For a spray drone, 500 a year, design the floor that a 7 kg battery stands on. Its datum is the middle of the top face. Four upright rails flank it, with inner faces 85 mm to either side and M4 holes 44 mm fore and aft, 18 mm below the datum. The bay is 110 mm long between its front wall and rear beam. The battery rests on four foam pads, 26 × 14 mm, centred at ±60 mm across and ±43 mm fore and aft, which are also squeezed by a latch above with 15 N. A landing at 2 g brings the total to 152 N. Rain and wash water must not stand under the battery.

The screws lie below the floor in the rails' side faces, so the simplest part is a tray turned upside down: 2 mm 5052-H32, laser-cut, with a skirt bent down at each side. Each 27 mm skirt reaches 9 mm past its screws and stiffens the floor's edge. The floor is 170 mm wide to fill the space between the rails, and 108 mm long, which leaves 1 mm at each end of the bay.

Two windows, 56 × 68 mm, let water out and save mass. They stop short of the pads and leave a 20 mm strip along the front and rear, where the pads stand. Each pad takes 38 N, 25 mm from the skirt: 38 × 25 / 13.3 mm³ = 71 MPa, under half the yield. The alloy stands the wet uncoated.

CAD program (CadQuery, mm):

```python
"""Battery floor."""

import cadquery as cq

SIDES = (1, -1)
CLEAR = {3: 3.4, 4: 4.5, 5: 5.5, 6: 6.6}  # clearance holes by thread
CORNER_X, CORNER_Y = 155, 197  # where the beams' centre lines meet
BEAM_W = 20
TONGUE_RIBS = (41, 59)
PARTITION_Y = 77
SHEET = 2
RAIL_X = 85
RAIL_BOTTOM = 215
RAIL_HOLES = (15, 55)
RAIL_SCREW_X = CORNER_X - TONGUE_RIBS[1]
REAR_FACE = CORNER_Y - BEAM_W / 2
FLOOR_Z, FLOOR_SKIRT = 248, 27

FLOOR_SCREW_Y = (REAR_FACE - PARTITION_Y) / 2 - (RAIL_SCREW_X - RAIL_X)
FLOOR_SCREW_Z = RAIL_BOTTOM + RAIL_HOLES[0] - FLOOR_Z
FLOOR_W = REAR_FACE - PARTITION_Y - 2


def make_battery_floor():
    inside = (
        cq.Workplane("XY", origin=(0, 0, -FLOOR_SKIRT))
        .box(2 * (RAIL_X - SHEET), FLOOR_W, FLOOR_SKIRT - SHEET, centered=(True, True, False))
        .edges("|Y and >Z")
        .fillet(SHEET)
    )
    screw_holes = (
        cq.Workplane("YZ")
        .pushPoints([(j * FLOOR_SCREW_Y, FLOOR_SCREW_Z) for j in SIDES])
        .circle(CLEAR[4] / 2)
        .extrude(RAIL_X, both=True)
    )
    windows = (
        cq.Workplane("XY")
        .pushPoints([(38, 0), (-38, 0)])
        .box(56, 68, 2 * SHEET)
        .edges("|Z")
        .fillet(10)
    )
    return (
        cq.Workplane("XY", origin=(0, 0, -FLOOR_SKIRT))
        .box(2 * RAIL_X, FLOOR_W, FLOOR_SKIRT, centered=(True, True, False))
        .edges("|Y and >Z")
        .fillet(2 * SHEET)
        .cut(inside)
        .cut(screw_holes)
        .cut(windows)
    )


result = make_battery_floor()
```
